The skirt of a waitress figure stands on a robot's base and carries under 10 kg of torso and head. Measure back from the trolley's rear plane and up from the hem. The base ends in a half-round of 250 mm radius centred 36 mm back; six M5 screws come up through it on a 222 mm radius, at 18, 50 and 90 degrees to each side of straight back. The torso, 276 mm wide, sits 825 mm up. Its four screws, in 10 mm sleeves, lie on 90 x 140 mm about a 30 mm square post 100 mm back. Hands must reach the cables on the post from the front, through trolley gaps at 240 to 480 and 530 to 765 mm. It sees spills and mops; 120 a year.

A hollow skirt 825 mm tall, at 120 a year and in one piece, suits rotomoulding in PA6. The wall is 3 mm, and the hem and waist are opened afterwards on the router.

The hem follows the base's 500 mm half-round, and the body narrows to 268 mm under the torso. The front is flat and stands 4 mm behind the trolley's plane, because a large flat nylon wall warps.

For the hands there are four 114 mm holes in two pairs, each pair level with a gap in the trolley. Between the holes of a pair 22 mm of wall remains. Eight small holes take rivet nuts for covers.

At the waist a 110 x 100 mm opening passes post, cables and tools. The screw holes there are 15 mm round 10 mm sleeves, so the wall can swell without pushing on them. Rivet nuts in the hem take the screws from below.

The part in CadQuery (millimetres):

```python
"""Gown. x runs back from the trolley's rear plane; z = 0 is the floor, 120 below the hem."""

import math
import cadquery as cq

SIDES = (-1, 1)
RIVET_NUT = {4: (6.2, 11, 1, 11, 4.5), 5: (7.5, 12.7, 1, 13, 5.5)}  # slotted, for plastics: hole, head, its height, length when set, thread


def both(points):
    """The points (x, y) and their images on the other side."""
    return [(x, side * y) for side in SIDES for x, y in points]


def grid(x, y, dx, dy):
    return [(x + i * dx / 2, y + k * dy / 2) for i in SIDES for k in SIDES]


def polar(radius, angle, x=0, y=0):
    return x + radius * math.cos(math.radians(angle)), y + radius * math.sin(math.radians(angle))


TAIL_X = 36  # centre of the half-round tail
STEP_Z = 120
EDGE_R = 6
WELL_R, WELL_X = 200, 26  # opening under the gown
GOWN_SCREWS = both([polar(222, angle, TAIL_X) for angle in (18, 50, 90)])
SLEEVE_HOLE = 15
WALL, WAIST_Z, NECK_Z = 3, 945, 1352
GOWN_X = 4  # room for the flat front to warp
GOWN = ((STEP_Z, -300, 286, 250, 36, 2.5, 2), (170, -300, 283, 248, 38, 2.5, 2), (276, -280, 272, 240, 44, 2.5, 2), (394, -250, 257, 228, 52, 2.5, 2.1),
        (510, -220, 241, 213, 60, 2.5, 2.2), (616, -190, 231, 201, 68, 2.5, 2.3), (676, -175, 235, 197, 74, 2.5, 2.4), (742, -160, 252, 198, 82, 2.5, 2.4),
        (797, -145, 260, 198, 88, 2.5, 2.4), (852, -120, 250, 190, 94, 2.5, 2.4), (900, -80, 229, 166, 98, 2.5, 2.4), (WAIST_Z, -34, 209, 134, 100, 2.5, 2.5))
SPINE_X = 100
HATCH_Z = (480, 767)
HATCH_W = 320
HATCH_H = 206
REACH_D, REACH_HOLES = 114, [(side * 68, z) for side in SIDES for z in HATCH_Z]  # for a hand, behind the hatches
HATCH_SCREWS = grid(0, 0, HATCH_W - 26, HATCH_H - 26)
HATCH_PLACES = [(y, z + dz) for z in HATCH_Z for y, dz in HATCH_SCREWS]
WAIST_SCREWS = grid(0, 0, 90, 140)
HAND_HOLE_L, HAND_HOLE_W = 110, 100  # opening through the waist


def holes(plane, d, places):
    """Drills at places on a workplane that lies two walls outside or inside the skin."""
    return plane.pushPoints(places).circle(d / 2).extrude(4 * WALL)


def even(rows, count):
    """Rows at even steps, on curves that pass through the given ones and never overshoot them."""
    steps = [math.hypot(b[0] - a[0], max(abs(v - u) for u, v in zip(a[1:4], b[1:4]))) for a, b in zip(rows, rows[1:])]
    rates = [[(v - u) / h for u, v in zip(a, b)] for a, b, h in zip(rows, rows[1:], steps)]
    slopes = [rates[0], *([2 * p * q / (p + q) if p * q > 0 else 0 for p, q in zip(a, b)] for a, b in zip(rates, rates[1:])), rates[-1]]
    out = []
    for i in range(count):
        s, k = i * sum(steps) / (count - 1), 0
        while k < len(steps) - 1 and s > steps[k]:
            s, k = s - steps[k], k + 1
        t, h = s / steps[k], steps[k]
        out.append([(1 + 2 * t) * (1 - t) ** 2 * a + t * (1 - t) ** 2 * h * p + t * t * (3 - 2 * t) * b + t * t * (t - 1) * h * q
                    for a, b, p, q in zip(rows[k], rows[k + 1], slopes[k], slopes[k + 1])])
    return out


def section(z, front, back, half, mid, n_front, n_back, count=28):
    """Points round one row: n = 2 is an ellipse, 3 is full."""
    points = []
    for k in range(count):
        c, s = polar(1, 360 * (k + 3.5) / count)
        depth, n = (back - mid, n_back) if c > 0 else (mid - front, n_front)
        reach = (abs(c) ** n + abs(s) ** n) ** (-1 / n)
        points.append(cq.Vector(mid + depth * reach * c, half * reach * s, z))
    return points


def body(rows, wall=0, count=30):
    """A smooth upright solid through the rows, or the room that lies one wall inside it."""
    rings = [section(*row) for row in even(rows, count)]
    if wall:
        rings = [[p - (points[(k + 1) % len(points)] - points[k - 1]).cross(rings[min(i + 1, count - 1)][k] - rings[max(i - 1, 0)][k]).normalized() * wall
                  for k, p in enumerate(points)] for i, points in enumerate(rings)]
        for end in (0, -1):
            level = sum(p.z for p in rings[end]) / len(rings[end])
            rings[end] = [cq.Vector(p.x, p.y, level) for p in rings[end]]
    wires = [cq.Wire.assembleEdges([cq.Edge.makeSpline(points, periodic=True, parameters=list(range(len(points) + 1)))]) for points in rings]
    return cq.Workplane(obj=cq.Solid.makeLoft(wires))


def between(low, high, front=-1000):
    """All that lies between two heights, behind front."""
    return cq.Workplane(origin=(front, 0, low)).box(2000, 2000, high - low, centered=(False, True, False))


def gown_form(wall=0):
    room = between(STEP_Z + wall, WAIST_Z - wall, GOWN_X + wall) if wall else between(0, NECK_Z, GOWN_X)
    return body(GOWN, wall).intersect(room).faces("%PLANE").edges().fillet(EDGE_R - wall)


hem = cq.Workplane("XY", origin=(0, 0, STEP_Z - 2 * WALL))
waist = cq.Workplane("XY", origin=(SPINE_X, 0, WAIST_Z - 2 * WALL))
front = cq.Workplane("YZ", origin=(GOWN_X - 2 * WALL, 0, 0))

hand_hole = waist.rect(HAND_HOLE_L, HAND_HOLE_W).extrude(4 * WALL).edges("|Z").fillet(12)

# opening under the gown
well_y = math.sqrt(WELL_R ** 2 - (WELL_X - TAIL_X) ** 2)
well = (
    hem.moveTo(WELL_X, -well_y)
    .threePointArc((TAIL_X + WELL_R, 0), (WELL_X, well_y))
    .close()
    .extrude(4 * WALL)
    .edges("|Z and <X")
    .fillet(20)
)

gown = (
    gown_form()
    .cut(gown_form(WALL))
    .cut(hand_hole)
    .cut(well)
    .cut(holes(front, REACH_D, REACH_HOLES))
    .cut(holes(hem, RIVET_NUT[5][0], GOWN_SCREWS))
    .cut(holes(waist, SLEEVE_HOLE, WAIST_SCREWS))
    .cut(holes(front, RIVET_NUT[4][0], HATCH_PLACES))
)

result = gown
```
